Dirty water from a floor scrubber is sucked into this tank: 50 L below z 1,025, under a vacuum of 11.8 kPa. Users rinse it from above. 800 a year; our large hollow moulds have two halves only.

x left, y rearward from the drive axle, z from the floor; mm.
- It drops into a body opening with corners (x, y) 215, −124; −215, −124; −231, −379; −200, −423; −200, −528; 236, −528. The rim there is at z 1,078 at y −467, rises 1 in 10 rearward, and falls faster ahead of it.
- The lid's sealing rib ends 30 above the rim and squeezes a 12 mm gasket to 8, round a 340 × 270 mouth centred at y −292.
- Another tank lies below z 684, and behind y −122 below z 750. It leaves the corner with x under −110 and y under −440 free for the drain hose.
- Rear wall: vacuum motor on a flat at y −148 about x 0, z 920, with three screws on an 85 radius; inlet at x −140, z 920; level switch at x 140, z 956; two screws at x ±150, z 1,051.
- Drain: below, at x −138, y −494.

Vacuum shapes this tank more than water does. A flat front wall 428 mm wide, about 370 high and 6 thick would see 0.37 × 0.0118 × 370² / 6² = 17 MPa, more than HDPE bears for hours on end. So upright flutes, 20 mm deep, divide front and sides, and two beads stiffen the floor. No flat is wider than 175 mm, which brings the stress in walls and floor down to 5 MPa. At the rear, the recess for the motor does the same work.

The top alone is too weak. The flange is hollow, so ahead of the mouth the top juts 103 mm from the flange's outer wall to the seal, with a free edge, and the vacuum also presses the lid onto it with 0.0118 × 350 × 280 / 1,260 = 0.92 N/mm. Without a bar that would make 6 × (0.0118 × 103² / 2 + 0.92 × 103) / 6² = 26 MPa, and the top would sag away from the seal. So a stainless bar, 25 wide, 12 high and 444 long, lies across the top at y −455, just ahead of the gasket. Five M6 × 25 screws hold it to blind inserts like those at the rear, 96 apart, the outer two close to the side walls. Its ends, at x −206 and 238, reach over the flange's outer wall and stand there on moulded pads, 3 high like the inserts' flanges, so that this wall carries the bar and not the thin top. The left end is bevelled by 10 and clears the lid by 3. The bar is a piece of its own; the program draws its pads and the holes for its inserts.

The top then juts 23 mm beyond the bar and sees 6 × (0.0118 × 23² / 2 + 0.92 × 23) / 6² = 4 MPa. The bar takes (0.0118 × 103² / 2 + 0.92 × 103) / 80 = 2 N/mm over the 436 mm between its pads. The middle screw's 6.6 mm hole leaves 18.4 of its width where it bends most. There it sees 2 × 436² / 8 / (18.4 × 12² / 6) = 108 MPa, about half of what makes stainless steel yield. It sags by 5 × 2 × 436⁴ / (384 × 200,000 × 3,600) = 1.3 mm, a third of the gasket's squeeze. Beside the mouth it juts about 57 mm from the flange's outer wall and sees 12 MPa; a first tank must show that it bears this for a working day, or it needs such bars there too.

It is rotationally moulded in HDPE, which resists detergent and gives a seamless tub. The mould parts round the flange; the flutes run along its opening, so two halves suffice.

The flange stands 14 mm out from the tub and hangs on the body's rim with a lap of 10. It is 22 mm high and also forms the lid's seat, so the seal's height depends on this one piece. The floor lies at z 689, 5 mm above the tank below. The mouth is routed and the ports drilled after moulding.

The part in build123d (millimetres):

```python
"""Waste tank."""

import math
from functools import cache
from build123d import *

def around(radius, degrees, about=(0, 0)):
    return about[0] + radius * math.cos(math.radians(degrees)), about[1] + radius * math.sin(math.radians(degrees))


RIM = ((0, -467, 1078), (0, -0.1, 1))
RIM_FRONT = ((0, -467, 1078), (0, -0.5, 1))
DRAIN_AT = (-494, 588)
DRAIN_TOP = 1040
INSERT_HOLE = 16
FRESH_STEP = (-122, 684)
WASTE_PLAN = [(211, -128, 30), (-211, -128, 30), (-227, -378, 30), (-196, -422, 25), (-196, -524, 30), (232, -524, 30)]
WASTE_WALL = 6
WASTE_FLOOR = FRESH_STEP[1] + 5
FLANGE_W = 14
FLANGE_H = 22
WASTE_FULL = DRAIN_TOP - 15  # 50 litres: the level switch ends the run here, 15 under the mouth of the stowed drain hose; a float ball would shut the vacuum's pipe 49 higher
LEVEL_CRANK = 69  # from the level switch's stem up to its float
FLUTE_DEPTH, FLUTE_FLANK = 20, 14
FLUTES = {0: [(211, 180)], 1: [(130, 24)], 4: [(140, 24), (280, 24)], 5: [(135, 24), (265, 24)]}  # by wall: distance along it and root width; the first is the motor's pocket
FLOOR_BEADS = [(24, 290, 10, (x, -326)) for x in (-76, 70)]  # seen from below
WASTE_MOUTH, WASTE_PEGS = (340, 270, 40, (0, -292)), [(x, 1051) for x in (-150, 150)]
VACUUM_Z, INLET_X, WASTE_DRAIN = 920, -140, (-138, DRAIN_AT[0])
PIPE_HOLE = 50
VACUUM_STUDS = [around(85, a) for a in (30, 150, 270)]
BAR_V = -164  # the stiffening bar's middle, measured along the top from the mouth's middle; it lies at y -455
BAR_INSERTS, BAR_PADS = [(x, BAR_V) for x in range(-176, 209, 96)], [(x, BAR_V) for x in (-202, 234)]
PAD_SIZE = (12, 25, 3)  # the height is that of the inserts' flanges


def inset(corners, t):
    """The same corners, t further inside."""
    spots = [Vector(c[0], c[1]) for c in corners]
    hand = math.copysign(1, sum(a.cross(b).Z for a, b in zip(spots, spots[1:] + spots[:1])))
    moved = []
    for i, corner in enumerate(corners):
        a, b = (spots[i] - spots[i - 1]).normalized(), (spots[(i + 1) % len(spots)] - spots[i]).normalized()
        spot = spots[i] + Vector(-a.Y - b.Y, a.X + b.X) * (hand * t / (1 + a.dot(b)))
        radius = max(corner[2] - t * hand * math.copysign(1, a.cross(b).Z), 0.6) if len(corner) > 2 else 0
        moved.append((spot.X, spot.Y, radius) if radius else (spot.X, spot.Y))
    return moved


def outline(corners, plane=Plane.XY):
    """A closed wire through the corners, each rounded to its radius."""
    spots, runs, edges = [plane.from_local_coords((c[0], c[1], 0)) for c in corners], [], []
    for i, (corner, spot) in enumerate(zip(corners, spots)):
        a, b = (spots[i - 1] - spot).normalized(), (spots[(i + 1) % len(spots)] - spot).normalized()
        half, radius = math.radians(a.get_angle(b)) / 2, corner[2] if len(corner) > 2 else 0
        back, crown = radius / math.tan(half), radius / math.sin(half) - radius
        runs.append((spot + a * back, spot + (a + b).normalized() * crown, spot + b * back) if radius else (spot,))
    for run, following in zip(runs, runs[1:] + runs[:1]):
        if len(run) == 3:
            edges.append(Edge.make_three_point_arc(*run))
        if (following[0] - run[-1]).length > 1e-6:
            edges.append(Edge.make_line(run[-1], following[0]))
    return Wire(edges)


def prism(corners, plane, start, end):
    return Solid.extrude(Face(outline(corners, plane.offset(start))), plane.z_dir * (end - start))


def tapered(corners, plane, start, end, t):
    """A prism that is t smaller all round at its end."""
    return Solid.make_loft([outline(corners, plane.offset(start)), outline(inset(corners, t), plane.offset(end))], True)


def oblong(w, h, r=0, at=(0, 0)):
    return [(at[0] + u * w / 2, at[1] + v * h / 2, *([r] if r else [])) for u, v in ((-1, -1), (1, -1), (1, 1), (-1, 1))]


def facet_plane(facet, t=0, x_dir=None):
    return Plane(facet[0], x_dir=x_dir, z_dir=facet[1]).offset(-t)


def faceted(facets, t=0):
    """What lies at least t inside all facets."""
    solid = Solid.make_box(2000, 2400, 2000, Plane((-1000, -1300, -400)))
    for facet in facets:
        solid = solid.split(facet_plane(facet, t), Keep.BOTTOM)
    return solid.solid()


def lies_on(edge, facet, t=0):
    return all(abs(facet_plane(facet, t).to_local_coords(edge @ k).Z) < 0.01 for k in (0, 0.5, 1))


def blended(solid, radius, t, *creases):
    """Rounds the creases where two of the given facets meet."""
    return solid.fillet(radius - t, [e for e in solid.edges() if any(lies_on(e, a, t) and lies_on(e, b, t) for a, b in creases)]).solid()


def rod(d, start, end):
    way = Vector(end) - Vector(start)
    return Solid.make_cylinder(d / 2, way.length, Plane(start, z_dir=way))


def spot_on(plane, x, y, z=0):
    return Plane(plane.from_local_coords((x, y, z)), plane.x_dir, plane.z_dir)


def bores(holes):
    """Cutters for holes given as (plane of the mouth, diameter, depth)."""
    return [rod(d, at.offset(2).origin, at.offset(-depth).origin) for at, d, depth in holes]


def cutouts(openings):
    """Cutters for openings given as (plane, corners, from, to)."""
    return [prism(corners, plane, start, end) for plane, corners, start, end in openings]


def softened(solid, radius, where=lambda spot: True):
    """Rounds all sharp edges whose middle lies where asked."""
    beside = {}
    for face in solid.faces():
        for edge in face.edges():
            beside.setdefault(edge, []).append(face)
    is_sharp = lambda spot, faces: faces[0].normal_at(spot).get_angle(faces[-1].normal_at(spot)) > 20
    return solid.fillet(radius, [edge for edge, faces in beside.items() if where(edge @ 0.5) and is_sharp(edge @ 0.5, faces)]).solid()


def tank_edges(solid, t, outer_r, root_r):
    """Rounds a tank's sharp edges, t below its skin: the hollow ones to root_r, the others to outer_r."""
    beside = {}
    for face in solid.faces():
        for edge in face.edges():
            beside.setdefault(edge, []).append(face)
    turns = {edge: faces[0].normal_at(edge @ 0.5) - faces[-1].normal_at(edge @ 0.5) for edge, faces in beside.items()}
    roots = [edge for edge, turn in turns.items() if turn.length > 0.35 and solid.is_inside(edge @ 0.5 + turn * 0.2)]
    return softened(solid.fillet(root_r + t, roots).solid() if roots else solid, outer_r - 0.85 * t)


def under_rim(t=0):
    """What lies at least t below the body's top."""
    return blended(faceted([RIM, RIM_FRONT], t), 60, t, (RIM, RIM_FRONT))


def hollow(corners, plane, depth, spread, t):
    """A cutter for a recess whose floor lies on the plane, and whose walls spread."""
    floor = inset(corners, -t * (math.hypot(1, spread) - spread))
    return tapered(floor, plane, -t, depth, -(depth + t) * spread)


def fluted_plan():
    corners = []
    for n, (a, b) in enumerate(zip(WASTE_PLAN, WASTE_PLAN[1:] + WASTE_PLAN[:1])):
        wall = Plane((*a[:2], 0), x_dir=(b[0] - a[0], b[1] - a[1], 0), z_dir=(0, 0, 1))
        corners.append(a)
        for middle, root in FLUTES.get(n, []):
            for u, v, r in ((-root / 2 - FLUTE_FLANK, 0, 12), (-root / 2, FLUTE_DEPTH, 6), (root / 2, FLUTE_DEPTH, 6), (root / 2 + FLUTE_FLANK, 0, 12)):
                corners.append((*tuple(wall.from_local_coords((middle + u, v, 0)))[:2], r))
    return corners


@cache
def waste_form(t=0):
    tub = prism(inset(fluted_plan(), t), Plane.XY, WASTE_FLOOR + t, 1190)
    flange = prism(inset(WASTE_PLAN, t - FLANGE_W), Plane.XY, 1000, 1200).cut(under_rim(-t))
    roots = Plane((0, 0, WASTE_FLOOR + FLUTE_DEPTH), x_dir=(-1, 0, 0), z_dir=(0, 0, -1))
    beads = [hollow(oblong(*bead), roots, FLUTE_DEPTH + 2, FLUTE_FLANK / FLUTE_DEPTH, t) for bead in FLOOR_BEADS]
    return tank_edges((tub.fuse(flange) & under_rim(t - FLANGE_H)).solid().cut(*beads).solid(), t, 7, 2)


WASTE_RIM = facet_plane(RIM, -FLANGE_H, (1, 0, 0)).shift_origin(facet_plane(RIM, -FLANGE_H).intersect(Axis((0, WASTE_MOUTH[3][1], 0), (0, 0, 1))))
WASTE_BACK = Plane((0, WASTE_PLAN[0][1], 0), x_dir=(-1, 0, 0), z_dir=(0, 1, 0))
VACUUM, INLET, WASTE_FLOAT = spot_on(WASTE_BACK, 0, VACUUM_Z, -FLUTE_DEPTH), spot_on(WASTE_BACK, -INLET_X, VACUUM_Z), spot_on(WASTE_BACK, -140, WASTE_FULL - LEVEL_CRANK)
DRAIN_PORT = Plane((*WASTE_DRAIN, WASTE_FLOOR), x_dir=(1, 0, 0), z_dir=(0, 0, -1))
WASTE_INSERTS = [*(spot_on(VACUUM, *p) for p in VACUUM_STUDS), *(spot_on(WASTE_BACK, *p) for p in WASTE_PEGS), *(spot_on(WASTE_RIM, *p) for p in BAR_INSERTS)]


def waste_holes():
    return [*((at, INSERT_HOLE, 9) for at in WASTE_INSERTS), *((at, PIPE_HOLE, 9) for at in (VACUUM, INLET)), (WASTE_FLOAT, 12.5, 9), (DRAIN_PORT, 32, 9)]


def waste_openings():
    return [(WASTE_RIM, oblong(*WASTE_MOUTH[:3]), 2, -9)]


def bar_pads():
    """Carry the stiffening bar's ends over the flange's outer wall."""
    w, h, high = PAD_SIZE
    return [tapered(oblong(w, h, 3), spot_on(WASTE_RIM, *p), -5, high, 0.5) for p in BAR_PADS]


with BuildPart() as part:
    add(waste_form())
    add(bar_pads())
    add(waste_form(WASTE_WALL), mode=Mode.SUBTRACT)
    add([*cutouts(waste_openings()), *bores(waste_holes())], mode=Mode.SUBTRACT)

result = part.part
```
